- Purpose: hollow stub axle on one side of a camera ball, opposite its tilt motor. The cameras' cable leaves through it.
- Datum: outer face of the ball's side wall, which is 5 mm thick with a 17.7 mm hole. The part can be fitted from inside the ball.
- Bearing: type 6802, 15 × 24 × 5 mm, inner ring 17.9 mm outside. It starts 1 mm outside the datum, in a fixed yoke.
- Cable: 3 mm, in a soft seal that needs a 10 mm bore.
- Load: 4.5 kg on two supports at 3 g, so 66 N here. Tilts through 120°.
- The ball is sealed against damp. Make 100 a year.

Every surface here is round and must share one axis, so the trunnion is turned from 6061 bar.

From the inside out there is a 21 mm flange, 2 mm thick, which bears on the ball's inner wall and cannot pull through. Then comes a 17.5 mm shank, bonded in the 17.7 mm hole. It runs on 1 mm past the wall as a shoulder for the bearing. At 17.5 mm it touches only the inner ring. Last is the bearing seat, 15.01 mm for a light press fit and 5 mm long, with a small chamfer to start the ring.

The 10 mm bore leaves a 2.5 mm wall under the bearing. With 66 N at 3.5 mm from the ball, bending there is about 1 MPa, so the cable and its seal set the size, not the load.

The part in CadQuery (millimetres):

```python
"""Tilt trunnion. Bonded in the ball's side; the tilt bearing is pressed on it, and the cameras' cable runs through it."""

import cadquery as cq

BALL_SIDE = 5
BALL_GAP = 1

TILT_BEARING = (15, 17.9, 24, 5)
TRUNNION_D = 17.5
TRUNNION_BORE = 10
TRUNNION_FLANGE = (21, 2)

bore, r, seat, end = TRUNNION_BORE / 2, TRUNNION_D / 2, (TILT_BEARING[0] + 0.01) / 2, BALL_GAP + TILT_BEARING[3]
rim, back = TRUNNION_FLANGE[0] / 2, -BALL_SIDE - TRUNNION_FLANGE[1]

trunnion = (
    cq.Workplane("XZ")
    .polyline([(bore, back), (rim, back), (rim, -BALL_SIDE), (r, -BALL_SIDE), (r, BALL_GAP), (seat, BALL_GAP), (seat, end - 0.4), (seat - 0.4, end), (bore, end)])
    .close()
    .revolve(360, (0, 0, 0), (0, 1, 0))
)

result = trunnion
```
